- Purpose: to stiffen the 3 mm deck of a delivery robot from below, where two tray columns stand on it, and to hold the electronics and sensors beneath.
- Datum: the robot's centre, at the deck's underside.
- Below: four posts, 20 mm across, at (±180, ±108), with M6 screws from above.
- Above: the column feet, with M6 screws from below at (±162, ±42) and (±190, ±42).
- Rear electronics panel and front sensor tray: upright faces at y = ±125, with M4 screws at x = ±60 and ±140, 15 mm down.
- Cables rise through 40 mm holes at (−85, 20) and (85, 30). Screw heads hang under the deck at (±60, ±60).
- Each column brings 220 N down and 16 N m fore and aft.
- Stay within a radius of 245 mm. Spilled drinks may drip down here.
- 1,500 a year.

The column feet sit between the posts, so the sheet bends over a span of 216 mm. The nearer post takes 110 + 16,000/216 = 184 N. At the foot screws, 66 mm away, that makes 12.1 N m. Between opening and rim, less two holes, 82 mm of 2.5 mm sheet remain. Alone they would see 142 MPa, below the 210 MPa proof stress of 304, and the deck helps.

Stainless steel needs no coating where drinks may drip, and is about three times as stiff as aluminium of the same thickness.

A 284 by 200 mm opening lets the cables and screw heads through. It leaves only narrow strips at front and back, so each gets a flange 24 mm deep and 320 mm long. The flanges stiffen the strips and give the panel and sensor tray an upright seat. Their 5.4 mm holes take hardened press-in M4 nuts, so those units come off from outside.

Laser cutting and two bends make the whole part.

The part in build123d (millimetres):

```python
"""Cross brace. Its sheet's underside lies on z = 0, so the deck's underside, the brief's datum, is at z = 2.5. The heights among the constants count from the floor."""

from build123d import *

WAIST_Z = 292
CLIP_T = 0.5
WAIST_SPACER = (8, 3.5)
SUPPORT = (180, 108)
BRACE_T, BRACE_Y, BRACE_FLANGE, BRACE_FLANGE_X = 2.5, 125, 24, 160
BRACE_SCREW_XS, BRACE_SCREW_Z = (-140, -60, 60, 140), 270
DECK_R, DECK_T, DECK_TOP = 245, 3, WAIST_Z - CLIP_T - WAIST_SPACER[1]
DECK_Z = DECK_TOP - DECK_T
BRACE_Z = DECK_Z - BRACE_T
COLUMN_X = 214
POST_FOOT = 64
POST_FOOT_HOLES = [(x, y) for x in (162, 190) for y in (-42, 42)]
CLINCH = {3: (4.2, 6.3, 1.5), 4: (5.4, 7.9, 2)}  # self-clinching nuts: hole, body, height
CLEAR = {3: 3.4, 4: 4.5, 5: 5.5, 6: 6.6}
SIDES = (-1, 1)


def rod(foot, way, length, d):
    return Solid.make_cylinder(d / 2, length, Plane(foot, z_dir=way))


def four(x, y, about=(0, 0)):
    return [(about[0] + sx * x, about[1] + sy * y) for sx in SIDES for sy in SIDES]


def circles(points, d):
    """Holes in the sketch that is being drawn."""
    with Locations(points):
        Circle(d / 2, mode=Mode.SUBTRACT)


def flange(corner, out, way, length, t, height, tip=3, radius=None):
    """A right-angle bend with its flange; the inside radius is t unless it is given. corner: the middle of the sharp outer corner; out: from the sheet toward it; way: along the flange."""
    corner, out, way = Vector(corner), Vector(out), Vector(way)
    outer = (radius or t) + t
    centre = corner + (way - out) * outer
    root = Face.make_rect(length, t, Plane(centre - way * (outer - t / 2), x_dir=out.cross(way), z_dir=out))
    with BuildPart() as piece:
        add(Solid.revolve(root, 90, Axis(centre, out.cross(way))))
        with BuildSketch(Plane(corner + way * outer, x_dir=way, z_dir=-out)) as leg:
            Rectangle(height - outer, length, align=(Align.MIN, Align.CENTER))
            fillet(leg.vertices().group_by(Axis.X)[-1], tip)
        extrude(amount=t)
    return piece.part


SUPPORTS = four(*SUPPORT)
POST_FEET = [(s * x, y) for s in SIDES for x, y in POST_FOOT_HOLES]

flat = BRACE_Y - 2 * BRACE_T
with BuildPart() as brace:
    with BuildSketch() as outline:
        Rectangle(2 * DECK_R, 2 * flat)
        Circle(DECK_R - 4, mode=Mode.INTERSECT)
        fillet(outline.vertices(), 6)
        RectangleRounded(2 * (COLUMN_X - POST_FOOT - 8), 2 * flat - 40, 12, mode=Mode.SUBTRACT)
        circles(SUPPORTS + POST_FEET, CLEAR[6])
    extrude(amount=BRACE_T)
    add([flange((0, s * BRACE_Y, BRACE_T), (0, s, 0), (0, 0, -1), 2 * BRACE_FLANGE_X, BRACE_T, BRACE_FLANGE) for s in SIDES])
    add([rod((x, s * BRACE_Y, BRACE_SCREW_Z - BRACE_Z), (0, -s, 0), BRACE_T, CLINCH[4][0]) for s in SIDES for x in BRACE_SCREW_XS], mode=Mode.SUBTRACT)

result = brace.part
```
